A depth camera looks forward through a window in a white plastic housing on a delivery robot. The pane closes this window from inside. The camera must see out by its own infrared light, but people should not see the camera.

- Window: 42.4 × 24.4 mm at the wall's inner side.
- The flat seat round it is 50 mm wide. From the window's centre it reaches 16 mm up, to a screw boss, and 18 mm down, to a bend in the wall.
- The camera's front is 3 mm behind the seat.
- No screws or clips are available at the window.
- Indoor use, wiped clean from outside; no load beyond a finger's touch.
- 1,000 a year.

Dyed acrylic that looks black but passes infrared does both jobs at once. It is laser-cut from 1.5 mm sheet, which leaves 1.5 mm of air before the camera. The sheet's own polished faces stay untouched, as the camera needs.

At 46 × 28 mm the pane overlaps the window by 1.8 mm all round. That rim takes the adhesive, since nothing else can hold it. It also keeps 2 mm from the boss above and from the ends of the flat seat. The corners are rounded to 4 mm, so they do not chip while the pane is being placed.

CAD program (CadQuery, mm):

```python
"""Front pane."""

import cadquery as cq

PANE_T = 1.5
PANE = (46, 28)

result = (
    cq.Workplane("XY")
    .rect(*PANE)
    .extrude(PANE_T)
    .edges("|Z")
    .fillet(4)
)
```
